- Body of a charging post's Type 2 socket; holds plug, contacts, flap and light ring. 2,000 a year.
- Datum: socket axis, wall's outer face; x rearward, y up, z out, mm. The wall's top leans outward 2°.
- Well: 51.8 across, flat y 18.9, z 12.5 to -23; tubes 13.8 and 9.3, tips z 4.5.
- Contacts: power (0, 0), (±16, 0); pilots (±8, 11.2); empty (±8, -13.9); rear cap at z -37.5.
- Wall: hole 59, flat y 22.2; four 4.5 holes on a 51 square; foam 2, squeezed to 1.3.
- Light ring: bore 88, top z 10.
- Flap: 4 mm pin, y 36, z 17; stops at 105°; 60 N at 81 from the pin; lip seal lands at radius 28; its spring's 1 mm leg rests on the housing at x 7.5, its middle at z 14.1.
- Lock: 4 mm pin through the flat, z -7.5; plug pulls 400 N outward.
- 230 V, IP54, IK10, -30 to +50 °C.

Well, contact ways and hinge must keep their places to each other, so one moulding carries them all. PA6-GF30 V0 is stiff, insulating and flame retardant. The well has 2.5 mm walls and 0.6° of draft, with its nominal size at half depth.

- **Wall:** four bosses stand on the steel and stop the foam at 1.3 mm. Pulled straight, each takes 400 / 4 = 100 N. Their screw holes are blind, so none opens in front.
- **Light ring:** a bezel 102 mm across traps it; a skirt centres it.
- **Lock pin:** it presses on the well's wall with at least 400 / (4 x 2.5) = 40 MPa. This is to be tested.
- **Flap:** two lugs and two ribs stop it. 60 x 81 / 4.8 = 1.0 kN, on about 32 mm², is 32 MPa.
- **Water:** the leaning well drains outward. A groove 0.8 mm deep leads from its lowest point under the flap's lip.

CAD program (CadQuery, mm):

```python
"""Socket housing."""

from math import acos, atan2, cos, hypot, pi, radians, sin, tan
import cadquery as cq

SHEET = 1.5  # the post's steel wall
DRAFT, FINE_DRAFT = 1, 0.6  # degrees
WALL, RIB, ROOT_R, SEAT_R = 2.5, 1.5, 0.6, 0.3  # of the mouldings; ROOT_R rounds their inside corners, SEAT_R those in which a part seats
GATE_POST_D = 2.6
SOCKET_GATE_AT = (0, -24)
SOCKET_GASKET_T, SOCKET_GASKET_ROOM = 2, 1.3  # foam, squeezed by 35%
LENS_H = 10
LENS_BORE_R = 44
BEZEL_R, BEZEL_FLAT_R, BEZEL_EDGE_H, RIM_H = 51, 48, 11, 12.5
SKIRT_R = (LENS_BORE_R - 0.3 - RIB, LENS_BORE_R - 0.3)  # centres the lens and seals on the gasket
WELL_D, WELL_FLAT, WELL_DEPTH, TUBE_BELOW_RIM = 51.8, 18.9, 35.5, 8  # IEC 62196-2 Type 2 socket
POWER_WAYS = {"L": (-16, 0), "PE": (0, 0), "N": (16, 0)}  # IEC 62196-2
SPARE_WAYS = [(-8, -13.9), (8, -13.9)]  # L2 and L3, empty on a single phase
PILOT_WAYS = {"CP": (-8, 11.2), "PP": (8, 11.2)}  # IEC 62196-2: CP beside the line, PP beside the neutral
POWER = {"tube": 13.8, "pin": 6, "room": 8.9, "collar": 11}  # diameters of a way
PILOT = {"tube": 9.3, "pin": 3, "room": 5.4, "collar": 6.5}
COLLAR_ROOM = 8
TUBE_NOSE = 2
SPIGOT_L = 4  # the cap enters each way behind its collar, for over 11 of creepage between the ways
WELL_LEAD_IN, TUBE_LEAD_IN = 1, 0.6  # chamfers that guide the plug
MOUTH_CHAMFER, RING_LEAD_IN = 0.8, (0.35, 1)  # for the plug's pin in front, for the O-ring behind
DRAIN = (18, 3, 0.8)  # groove from the well's lowest point under the flap's seal
CAP_SCREWS = [(-19.5, -11.25), (19.5, -11.25), (0, 17)]
SOCKET_SCREW_PITCH = 51
SOCKET_BOSS, CAP_BOSS = (8, 3.3), (6.2, 2.3)  # outside and pilot hole, for thread-forming screws
FLAP_EDGE_H = 13
HINGE_Y, HINGE_H, HINGE_PIN = 36, 17, 4
HINGE_PIN_L = 46
LUG_BORE = HINGE_PIN - 0.04
LUG_R = 4.2
LUG_FOOT_Y = 43.3
LUG_STOP, FLAP_STOP = (3.5, 5.5), (4, 6.3)
FLAP_STOP_X, FLAP_STOP_FOOT_Y = (1, 4.6), 46.5  # two ribs behind the spring
LUG_X = (13.8, 18)
FLAP_OPEN = 105
SPRING_WIRE, SPRING_D, SPRING_COILS, SPRING_PITCH = 1, 5.8, 13, 1.15
SPRING_LEGS = (8.5, 7.5)
SPRING_SEAT = (3, 4, 1)  # pad under the leg on the housing
WELL_FLOOR = RIM_H - WELL_DEPTH
HOUSING_BACK = WELL_FLOOR - WALL
CONTACT_SEAT = HOUSING_BACK - COLLAR_ROOM
CAP_SEAT = CONTACT_SEAT - SPIGOT_L
TUBE_TIP = RIM_H - TUBE_BELOW_RIM
SPRING_L = SPRING_COILS * SPRING_PITCH
SPRING_LEG_H = HINGE_H - SPRING_D / 2
HEEL_Y = HINGE_Y - LUG_R - 0.4
LOCK_PIN_D = 4
LOCK_PIN_Z = 6
LOCK_WAY_D = LOCK_PIN_D + 0.5


def slope(length, angle=DRAFT):
    return abs(length) * tan(radians(angle))


def turned(*profile):
    """A solid of revolution about z, through points (radius, z)."""
    return cq.Workplane("XZ").polyline(profile).close().revolve(360, (0, 0, 0), (0, 1, 0))


def boss(d, root, tip, angle=DRAFT):
    """A drafted round boss or core pin along z, d across at its tip."""
    return turned((0, root), (d / 2 + slope(tip - root, angle), root), (d / 2, tip), (0, tip))


def core_pin(d, root, tip):
    """The round-nosed pin that cores a pilot hole."""
    return boss(d, root, tip, FINE_DRAFT).faces(">Z").edges().fillet(ROOT_R)


def placed(solid, places):
    """Copies of a solid at these points (x, y)."""
    return cq.Workplane("XY").pushPoints(places).eachpoint(lambda place: solid.val().moved(place))


def level(edge, z):
    return abs(edge.Center().z - z) < 0.01


def is_root(edge):
    """The inside corners where walls, ribs and bosses stand on the housing's flat faces."""
    if level(edge, HOUSING_BACK):
        return edge.geomType() == "CIRCLE" and edge.radius() < WELL_D / 4
    if level(edge, LENS_H):
        return edge.BoundingBox().xlen < 2 * BEZEL_FLAT_R
    if level(edge, RIM_H):
        return edge.Center().y > HEEL_Y
    return level(edge, WELL_FLOOR)


def is_rib_root(edge):
    """The inside corners where the diagonal ribs meet plate, well, bosses and skirt, not the ribs' own long edges."""
    centre = edge.Center()
    return (
        SOCKET_GASKET_T < centre.z < LENS_H + 0.01
        and abs(abs(centre.x) - abs(centre.y)) < RIB
        and hypot(centre.x, centre.y) > WELL_D / 2 + WALL / 2
        and not (level(edge, SOCKET_GASKET_T + 0.5) and edge.Length() > RIB)
    )


def well(grow, top, bottom):
    """The well's flatted round, so much larger than the standard's at half depth, narrowing inward."""
    wider = grow + slope(top - (RIM_H + WELL_FLOOR) / 2, FINE_DRAFT)
    flat = cq.Plane(origin=(0, WELL_FLAT + wider, top), xDir=(1, 0, 0), normal=(0, 1, -tan(radians(FINE_DRAFT))))
    return boss(WELL_D + 2 * (wider - slope(top - bottom, FINE_DRAFT)), top, bottom, FINE_DRAFT).cut(
        cq.Workplane(flat).rect(2 * WELL_D, 2 * WELL_D).extrude(WELL_D)
    )


def way_core(way):
    """The stepped bore of one contact way: mouth, room for the sleeve, room for the collar and its O-ring."""
    mouth, sleeve, collar = way["pin"] / 2 + 0.3, way["room"] / 2, way["collar"] / 2 + 0.1
    nose, entry = TUBE_TIP - TUBE_NOSE, collar + slope(COLLAR_ROOM + SPIGOT_L, FINE_DRAFT)
    section = (
        cq.Sketch()
        .polygon([
            (0, CAP_SEAT), (entry + RING_LEAD_IN[0], CAP_SEAT), (entry, CAP_SEAT + RING_LEAD_IN[1]), (collar, HOUSING_BACK),
            (sleeve + slope(nose - HOUSING_BACK, FINE_DRAFT), HOUSING_BACK), (sleeve, nose), (mouth, nose),
            (mouth, TUBE_TIP - MOUTH_CHAMFER), (mouth + MOUTH_CHAMFER, TUBE_TIP), (0, TUBE_TIP), (0, CAP_SEAT),
        ])
        .vertices(cq.selectors.NearestToPointSelector((collar, HOUSING_BACK, 0))).fillet(SEAT_R)
        .reset()
        .vertices(cq.selectors.NearestToPointSelector((sleeve, nose, 0))).fillet(ROOT_R)
        .reset()
    )
    return cq.Workplane("XZ").placeSketch(section).revolve(360, (0, 0, 0), (0, 1, 0))


def open_heel(reach):
    """A point (y, z) on the open flap's heel, so far from the pin along it."""
    heel = HINGE_Y - HEEL_Y + slope(HINGE_H - FLAP_EDGE_H)
    turn = radians(DRAFT - FLAP_OPEN)
    return (HINGE_Y - heel * cos(turn) - reach * sin(turn), HINGE_H - heel * sin(turn) + reach * cos(turn))


def lug_outline():
    """A hinge lug, (y, z): round about the pin, with a flat shoulder that stops the flap's heel."""
    near, far = map(open_heel, LUG_STOP)
    foot = (HINGE_Y - LUG_R - 0.2, BEZEL_EDGE_H)
    first, last = [
        atan2(z - HINGE_H, y - HINGE_Y) % (2 * pi) + side * acos(LUG_R / hypot(y - HINGE_Y, z - HINGE_H))
        for (y, z), side in ((near, 1), (foot, -1))
    ]
    start, middle, end = [
        (HINGE_Y + LUG_R * cos(angle), HINGE_H + LUG_R * sin(angle)) for angle in (first, (first + last) / 2, last)
    ]
    return (
        cq.Workplane("YZ")
        .moveTo(*end).lineTo(*foot).lineTo(LUG_FOOT_Y, BEZEL_EDGE_H).lineTo(*far).lineTo(*near).lineTo(*start)
        .threePointArc(middle, end)
        .close()
    )


def stop_outline():
    """A rib behind the spring, (y, z), which shares that load."""
    near, far = map(open_heel, FLAP_STOP)
    return cq.Workplane("YZ").polyline([(near[0] - 0.3, BEZEL_EDGE_H), (FLAP_STOP_FOOT_Y, BEZEL_EDGE_H), far, near]).close()


def hinge_leaves(profile, xs, widest):
    """Two leaves of this outline (y, z), between those distances from the middle, drafted both ways from that height."""
    lean = slope(HINGE_H, FINE_DRAFT)
    drafted = (
        cq.Workplane("XZ", origin=(0, 0, widest))
        .polyline([(xs[0], 0), (xs[0] + lean, -HINGE_H), (xs[1] - lean, -HINGE_H), (xs[1], 0), (xs[1] - lean, HINGE_H), (xs[0] + lean, HINGE_H)])
        .close()
        .extrude(-BEZEL_R)
    )
    return profile.extrude(HINGE_PIN_L).intersect(drafted).mirror("YZ", union=True)


ways = [(POWER, [*POWER_WAYS.values(), *SPARE_WAYS]), (PILOT, [*PILOT_WAYS.values()])]
socket_screws = [(x, y) for x in (-SOCKET_SCREW_PITCH / 2, SOCKET_SCREW_PITCH / 2) for y in (-SOCKET_SCREW_PITCH / 2, SOCKET_SCREW_PITCH / 2)]
skirt_draft = slope(LENS_H - SOCKET_GASKET_ROOM, FINE_DRAFT)

housing = (
    turned((0, LENS_H), (BEZEL_R, LENS_H), (BEZEL_R, BEZEL_EDGE_H), (BEZEL_FLAT_R, RIM_H), (0, RIM_H))
    .union(turned((SKIRT_R[0] + skirt_draft, SOCKET_GASKET_ROOM), (SKIRT_R[1] - skirt_draft, SOCKET_GASKET_ROOM), (SKIRT_R[1], LENS_H), (SKIRT_R[0], LENS_H)))
    .union(well(WALL, LENS_H, HOUSING_BACK))
    .cut(well(0, RIM_H, WELL_FLOOR))
)
for way, places in ways:
    tube = boss(way["tube"] - slope(TUBE_TIP - WELL_FLOOR, FINE_DRAFT), WELL_FLOOR, TUBE_TIP, FINE_DRAFT)
    housing = housing.union(placed(tube, places))
    housing = housing.union(placed(boss(way["collar"] + 2 * RIB, HOUSING_BACK, CAP_SEAT), places))
housing = housing.edges().filter(lambda e: level(e, TUBE_TIP)).chamfer(TUBE_LEAD_IN)
housing = housing.edges().filter(lambda e: level(e, RIM_H) and e.BoundingBox().xlen < 2 * LENS_BORE_R).chamfer(WELL_LEAD_IN)

housing = housing.union(placed(boss(CAP_BOSS[0], HOUSING_BACK, CAP_SEAT), CAP_SCREWS))
housing = housing.union(placed(boss(GATE_POST_D, HOUSING_BACK, CAP_SEAT, 2 * DRAFT), [SOCKET_GATE_AT]))
# they bear on the wall and limit the gasket's squeeze
housing = housing.union(placed(boss(SOCKET_BOSS[0], LENS_H, 0, FINE_DRAFT), socket_screws))
seat = (
    cq.Workplane("XY", origin=(SPRING_L / 2, HINGE_Y + SPRING_LEGS[0] - SPRING_SEAT[1] / 2, RIM_H))
    .placeSketch(cq.Sketch().rect(SPRING_SEAT[0], SPRING_SEAT[1]).vertices().fillet(SPRING_SEAT[2]).reset())
    .extrude(SPRING_LEG_H - SPRING_WIRE / 2 - RIM_H, taper=DRAFT)
)
housing = (
    housing.union(seat)
    .union(hinge_leaves(lug_outline(), LUG_X, BEZEL_EDGE_H))
    .union(hinge_leaves(stop_outline(), FLAP_STOP_X, BEZEL_EDGE_H))
)
housing = housing.edges().filter(is_root).fillet(ROOT_R)

# ribs tie the four bosses to well and skirt
rib_l = sum(SKIRT_R) / 2 - WELL_D / 2 - WALL / 2
rib_h = LENS_H - SOCKET_GASKET_T - 0.5
rib_draft = slope(rib_h, FINE_DRAFT)
rib = (
    cq.Workplane("XY", origin=(rib_l / 2, 0, LENS_H))
    .rect(rib_l, RIB)
    .workplane(offset=-rib_h)
    .rect(rib_l - 2 * rib_draft, RIB - 2 * rib_draft)
    .loft()
)
ribs = cq.Workplane("XY").polarArray(WELL_D / 2 + WALL / 2, 45, 360, 4).eachpoint(lambda place: rib.val().moved(place))
housing = housing.union(ribs).edges().filter(is_rib_root).fillet(RIB / 3)

for way, places in ways:
    housing = housing.cut(placed(way_core(way), places))
housing = housing.cut(placed(core_pin(CAP_BOSS[1], CAP_SEAT, HOUSING_BACK), CAP_SCREWS))
housing = housing.cut(placed(core_pin(SOCKET_BOSS[1], 0, RIM_H - RIB), socket_screws))

# the well slopes outward with the side, and drains here
drain = (
    cq.Workplane("XY", origin=(0, -WELL_D / 2, RIM_H))
    .slot2D(DRAIN[0], DRAIN[1], 90)
    .extrude(-DRAIN[2], taper=10 * DRAFT)
    .faces("<Z").edges().fillet(ROOT_R)
)
hinge_bore = cq.Workplane("YZ", origin=(0, HINGE_Y, HINGE_H)).circle(LUG_BORE / 2).extrude(BEZEL_R, both=True)
# way of the lock pin
lock_way = cq.Workplane("XZ", origin=(0, WELL_FLAT - 1, -SHEET - LOCK_PIN_Z)).circle(LOCK_WAY_D / 2).extrude(-2 * WALL)
housing = housing.cut(drain).cut(hinge_bore).cut(lock_way)

result = housing
```
